Two identical uprights join the floor and top plates of a mobile robot's welded steel base, 200 pieces a year. The plates are 12 mm thick and 202 mm apart; each has slots of 30.3 × 8.5 mm at 232 mm to either side of the centre. A column on the top plate can press on one upright with 2.5 kN, shared between points 135 mm either side of centre, while the wheels support the base at 205 mm. Battery guides begin 11 mm from the upright's mid-plane on one side, and the cables of the turning wheels pass 26 mm from it on the other. Cables cross through it within 65 mm of the centre, from 103 to 172 mm above the floor plate. The top plate ends 262 mm from the centre.

Both neighbours are mild steel and the joint is welded, so this is a flat S235 blank, laser-cut 8 mm thick to suit the slots. It needs no bending or machining.

The body is 500 mm long and fills the 202 mm between the plates. Two 30 mm tabs at top and bottom reach 8 mm into the slots and set its position without a fixture. They do not keep it from leaning: 0.5 mm of play over 8 mm of depth allows 0.5 / 8 × 202, about 13 mm over its height. Each upright is therefore clamped to a square while it is tacked.

One window, 140 × 90 mm with 20 mm corners, passes all the cables. It sits high, from 90 to 180 mm above the floor plate, where the cables run, and leaves an unbroken strip 90 mm deep beneath. That strip alone could carry the load: 1,250 N × 70 mm on a section modulus of 8 × 90² / 6 gives about 8 MPa. Strength would allow thinner sheet. The blank is symmetrical about its upright centre line, so one drawing serves both places.

The part in build123d (millimetres):

```python
"""Base web. Flat, with the robot's Z along Y. Y = 0 is the ground; the top of the floor plate is Y = 60."""

from build123d import *

X = Vector(1, 0, 0)
Z = Vector(0, 0, 1)
CUT = Mode.SUBTRACT


def block(x, y, z, mode=Mode.ADD):
    with Locations((min(x), min(y), min(z))):
        Box(abs(x[1] - x[0]), abs(y[1] - y[0]), abs(z[1] - z[0]), align=Align.MIN, mode=mode)


def outline(points):
    """A face through points (u, v), or (u, v, radius) where the corner is round."""
    with BuildSketch() as sketch:
        Polygon(*[p[:2] for p in points], align=None)
        for p in points:
            if len(p) > 2 and p[2]:
                fillet(sketch.vertices().sort_by_distance((p[0], p[1], 0))[0], p[2])
    return sketch.sketch.face()


def rounded(u, v, r):
    return [(u[0], v[0], r), (u[1], v[0], r), (u[1], v[1], r), (u[0], v[1], r)]


def prism(points, span, axis=Z, mode=Mode.ADD):
    """An outline drawn out along an axis: points are (x, y) along Z, (y, z) along X and (x, z) along Y."""
    plane = Plane.XY if axis == Z else Plane.YZ if axis == X else Plane.XZ
    extrude(Pos(axis * min(span)) * (plane * outline(points)), amount=abs(span[1] - span[0]), dir=axis, mode=mode)


FRAME_TOP = 274
FLOOR_Z = (48, 60)
TOP_T = 12
TOP_LOW = FRAME_TOP - TOP_T
BASE_WEB_T = 8
BASE_WEB_HALF = 250
TAB_HALF = 15
TAB_X = 232

with BuildPart() as part:
    block((-BASE_WEB_HALF, BASE_WEB_HALF), (FLOOR_Z[1], TOP_LOW), (0, BASE_WEB_T))
    for x in (-TAB_X, TAB_X):
        block((x - TAB_HALF, x + TAB_HALF), (FLOOR_Z[1] - 8, TOP_LOW + 8), (0, BASE_WEB_T))
    prism(rounded((-70, 70), (150, 240), 20), (0, BASE_WEB_T), Z, CUT)

result = part.part
```
